- Holds one end of the upright hand grip of a forearm-worn claw to a flat rail. Two are needed a year.
- Grip: aluminium tube, 25 mm outside, 2 mm wall, square to the rail, with its end on the rail's face.
- Datum: the tube's axis. The rail is 38.1 mm wide and 2.5 mm thick, with 3.6 mm holes at ±13.47 mm along and ±13.47 mm across. 6-32 screws come through them and stand up to 7 mm proud.
- The tube carries about 40 N along its axis and must neither slip nor turn. It has a wire port, so it must be set at any angle and come out undamaged.
- Room: 12 mm off the rail, because the fist is next to it; 25 mm along the rail each way; up to 8 mm past one rail edge.

The tube must be set at any angle and stay unmarked, so I use a split clamp; a set screw would dent the 2 mm wall. The hub is milled from 6061, with a 25.05 mm bore and a 1.6 mm slit.

Thickness is 9.5 mm. That takes the full 7 mm of the rail screws, and leaves 1.6 mm on each side of the pinch screw's 6.3 mm head seat. It also stays inside the 12 mm allowed beside the fist.

The pinch screw lies 19.3 mm from the axis, in a lug that ends at 23.5 mm, 4.5 mm past the rail's edge. Four 6-32 threads match the rail. Two are in the lug, one on each side of the slit, so the tube is pinched before the hub is screwed down. The other two have round lobes of 4.2 mm radius, and the ring between is 4.5 mm thick.

The part in CadQuery (millimetres):

```python
"""Grip hub. Clamps an end of the grip, and is screwed to the rail on the 1.5 in pattern."""

import math
import cadquery as cq

PITCH = 19.05
SMALL = 3.6
WIDE_SQ = PITCH * math.sqrt(0.5)  # 1.5 in hub pattern
NO6 = 3.5
NO6_DRILL = 2.7
HEAD_SEAT = 6.3
TAP_DEPTH = 9.5
RUN_OUT = 1.7
LEAD_IN = 0.4
SLIT, PINCH_SEAT = 1.6, 8  # a pinch screw's head bears this far from the slit's middle
TUBE_D = 25
GRIP_HUB_H, GRIP_HUB_R, GRIP_LOBE_R, GRIP_LUG, GRIP_PINCH = 9.5, 17, 4.2, 23.5, 19.3
GRIP_BORE = TUBE_D + 0.05


def square(half, x=0):
    return [(x + i * half, j * half) for i, j in ((1, 1), (-1, 1), (-1, -1), (1, -1))]


def bored(places, d, depth):
    return places.circle(d / 2).extrude(-depth)


def tapped(places, depth=TAP_DEPTH, d=NO6, drill=NO6_DRILL, run_out=RUN_OUT):
    """Blind tapped holes, down from each place."""
    return bored(places, d, depth).union(bored(places, drill, depth + run_out))


def pinched(slit_at, reach, depth=TAP_DEPTH):
    """Counterbore, clearance hole and thread of a pinch screw; reach: from the slit out to the head's side."""
    x, y, z = slit_at
    mouth = cq.Workplane("YZ", origin=(x + reach, y, z))
    return (
        bored(mouth, HEAD_SEAT, reach - PINCH_SEAT)
        .union(bored(mouth, SMALL, reach))
        .union(tapped(mouth, reach + depth))
    )


GRIP_HUB_HALF = WIDE_SQ + GRIP_LOBE_R

lobes = cq.Workplane("XY").pushPoints(square(WIDE_SQ)[2:]).circle(GRIP_LOBE_R).extrude(GRIP_HUB_H)
lug = (
    cq.Workplane("XY")
    .center(0, (GRIP_LUG + WIDE_SQ - GRIP_LOBE_R) / 2)
    .rect(2 * GRIP_HUB_HALF, GRIP_LUG - WIDE_SQ + GRIP_LOBE_R)
    .extrude(GRIP_HUB_H)
    .edges("|Z")
    .fillet(GRIP_LOBE_R)
)
slit = cq.Workplane("XY").box(SLIT, GRIP_LUG, GRIP_HUB_H, centered=(True, False, False))

hub = (
    cq.Workplane("XY")
    .circle(GRIP_HUB_R)
    .extrude(GRIP_HUB_H)
    .union(lobes)
    .union(lug)
    .edges("|Z")
    .filter(lambda e: abs(math.hypot(e.Center().x, e.Center().y) - GRIP_HUB_R) < 1e-3 and abs(e.Center().y) > 1)
    .fillet(3.5)
)
hub = (
    hub.faces(">Z")
    .workplane(origin=(0, 0, 0))
    .hole(GRIP_BORE)
    .edges("%CIRCLE")
    .filter(lambda e: abs(e.radius() - GRIP_BORE / 2) < 1e-3)
    .chamfer(LEAD_IN)
)
hub = hub.faces(">Z").workplane(origin=(0, 0, 0)).pushPoints(square(WIDE_SQ)).hole(NO6)

result = hub.cut(pinched((0, GRIP_PINCH, GRIP_HUB_H / 2), GRIP_HUB_HALF)).cut(slit)
```
